The right rocker of a rover turns on this shaft, which also leads its torque to a stop and a gear. Datum: rover's middle, y along the shaft outward, mm.

- Gear: bore 15, flats 13.5 apart, y 13.4 to 30, kept by a circlip.
- Bearings: bore 15, y 32 to 37; bore 17, y 114 to 121.
- Stop lever: bore 17, flats 15.2 apart, y 60 to 72, with circlip.
- Everything slides on from the inner end.
- Hull: 21 hole at y 137; a felt ring, bore 19, lies behind the rocker joint.
- Rocker: face y 144, hole 15 x 5; M3 screws on a 12 radius at 60, 120, 240 and 300°, 3 mm dowel at 90°, counted upward from the rocker's own level line toward the nose. With the rockers level, the body stands 4.5° nose-up to them, and the flats of gear and lever lie level in the body.
- Two 3 mm leads with 8.8 x 4.9 plugs pass through, one after the other.
- Torque: 20 N m to the lever, 9.5 to the gear. Bending: 30 N m at the outer bearing.

The plugs set the bore. In 11 mm, an 8.8 x 4.9 plug pushed to one side leaves 3.9 mm for the lead already there. The tube around it then has to carry everything, so it is 7075, turned and anodised. The bearings have only 0.01 mm of play on it, which the coat would use up, so the drawn diameters hold after anodising.

Diameters step up from the inner end, 15, 17 and 19 mm, so each part slides to its place. At the outer bearing, 30 N m bends the 17 mm tube to 30,000 x 8.5 / 3,381 = 75 MPa. Under the lever the flats leave 15.15 mm; counted as a plain tube of that size, it sees about 41 MPa of shear from 20 N m.

The lever's flats have 0.05 mm of play, and the bought gear's 0.08 mm, as its bore may vary more. The step at y 37 locates the shaft against the inner bearing.

The 32 mm flange is 5 mm thick, with a spigot for the rocker. Its holes are turned 4.5° against the flats, which gives the body its nose-up stance without any adjuster.

The part in OpenSCAD (millimetres):

```openscad
// Right half-shaft, drawn along z, which is the brief's y, from the rover's middle; x points to the nose and y up, in the body's own level.

$fn = 96;
eps = 0.01;

NOSE_UP = 4.5;
SIDES = [-1, 1];  // left, right
DOWEL_D = 3;
CIRCLIP_17 = [16.2, 1.1];  // DIN 471, by shaft: groove's diameter and width
CIRCLIP_15 = [14.3, 1.1];
LEAD_IN = 0.4;
SLIP = 0.02;
FLATS_PLAY = 0.05;  // across two flats; more where one of the pair is bought, and may be 0.06 off
BOUGHT_FLATS_PLAY = 0.08;
ROCKER_Y = 144;
PIVOT_BEARING = [17, 30, 7];  // 6903
CASE_BEARING = [15, 24, 5];  // 6802
SHAFT_D = 19;
SHANK_D = PIVOT_BEARING[0];
SHAFT_END_D = CASE_BEARING[0];
SHAFT_FROM = 11;
SHAFT_BORE = 11;  // open from end to end, so that the motor leads pass with their plugs on
SHAFT_MOUTH = 0.6;
SHAFT_FLANGE_D = 32;
SHAFT_FLANGE_T = 5;
SHAFT_SPIGOT_D = 15;
SHAFT_SPIGOT_L = 4.5;
FLANGE_SCREW_D = 3;
FLANGE_SCREW_R = 12;
FLANGE_SCREW_ANGLES = [60, 120, 240, 300];
BLOCK_Y = 109;
BLOCK_T = 12;
LEVER_Y = 60;
LEVER_T = 12;
LEVER_FLATS = 15.2;
GEAR_MODULE = 1.5;
GEAR_TEETH = 24;
GEAR_FACE = 8;
GEAR_FLATS = 13.5;
CASE_ROOM_Y = 30.5;
CASE_BEARING_Y = 32;
END_PLAY = 0.1;

GEAR_R = GEAR_MODULE * GEAR_TEETH / 2;
GEAR_TOE = 1 - GEAR_FACE * cos(45) / GEAR_R;  // size of the teeth at their small end
GEAR_ROOT = -1.25 * GEAR_MODULE - 0.2;
GEAR_FRONT = (GEAR_R - GEAR_ROOT * sin(45)) * GEAR_TOE;
SHAFT_TO = ROCKER_Y + SHAFT_SPIGOT_L;
SHAFT_STEP = CASE_BEARING_Y + CASE_BEARING[2];
SHAFT_SHOULDER = BLOCK_Y + BLOCK_T + END_PLAY;
END_R = (SHAFT_END_D - SLIP / 2) / 2;
SHANK_R = (SHANK_D - SLIP / 2) / 2;
SPIGOT_R = SHAFT_SPIGOT_D / 2 - 0.02;
SHAFT_PROFILE = [
    [SHAFT_BORE / 2, SHAFT_FROM, SHAFT_MOUTH],
    [END_R, SHAFT_FROM, LEAD_IN],
    [END_R, SHAFT_STEP],
    [SHANK_R, SHAFT_STEP, 0.3],
    [SHANK_R, SHAFT_SHOULDER],
    [SHAFT_D / 2, SHAFT_SHOULDER, 0.3],
    [SHAFT_D / 2, ROCKER_Y - SHAFT_FLANGE_T],
    [SHAFT_FLANGE_D / 2, ROCKER_Y - SHAFT_FLANGE_T, LEAD_IN],
    [SHAFT_FLANGE_D / 2, ROCKER_Y],
    [SPIGOT_R, ROCKER_Y],
    [SPIGOT_R, SHAFT_TO, LEAD_IN],
    [SHAFT_BORE / 2, SHAFT_TO, SHAFT_MOUTH]
];

side = 1;

// A polygon whose corners [u, v, c] are chamfered by c.
function broken(points) = let (n = len(points)) [
    for (i = [0 : n - 1])
        let (p = points[i], corner = [p[0], p[1]])
        each (len(p) == 2 ? [corner] : [
            for (q = [points[(i + n - 1) % n], points[(i + 1) % n]])
                let (way = [q[0], q[1]] - corner)
                corner + way * p[2] / norm(way)
        ])
];

// Two flats on a shaft that lies along z.
module cut_flats(d, across, start, end) {
    for (s = SIDES)
        translate([0, s * (across + d) / 2, (start + end) / 2])
            cube([2 * d, d, end - start], center = true);
}

module cut_groove(root, width, start) {
    translate([0, 0, start])
        rotate_extrude()
            translate([root / 2, 0])
                square([2, width]);
}

// A round hole through the flange, at an angle from the nose.
module flange_hole(d, angle) {
    rotate(angle)
        translate([FLANGE_SCREW_R, 0, ROCKER_Y - SHAFT_FLANGE_T - eps])
            cylinder(d = d, h = SHAFT_FLANGE_T + 2 * eps);
}

difference() {
    rotate_extrude()
        polygon(broken(SHAFT_PROFILE));

    cut_groove(CIRCLIP_15[0], CIRCLIP_15[1], GEAR_FRONT - CIRCLIP_15[1]);
    cut_groove(CIRCLIP_17[0], CIRCLIP_17[1], LEVER_Y - CIRCLIP_17[1]);

    // for side gear and stop lever
    cut_flats(SHAFT_END_D, GEAR_FLATS - BOUGHT_FLATS_PLAY, 0, CASE_ROOM_Y);
    cut_flats(SHANK_D, LEVER_FLATS - FLATS_PLAY, 0, LEVER_Y + LEVER_T);

    // The flange's holes are turned against the flats, which sets the body nose-up on level rockers.
    rotate(-side * NOSE_UP) {
        for (a = FLANGE_SCREW_ANGLES)
            flange_hole(FLANGE_SCREW_D, a);
        flange_hole(DOWEL_D + SLIP, 90);
    }
}
```
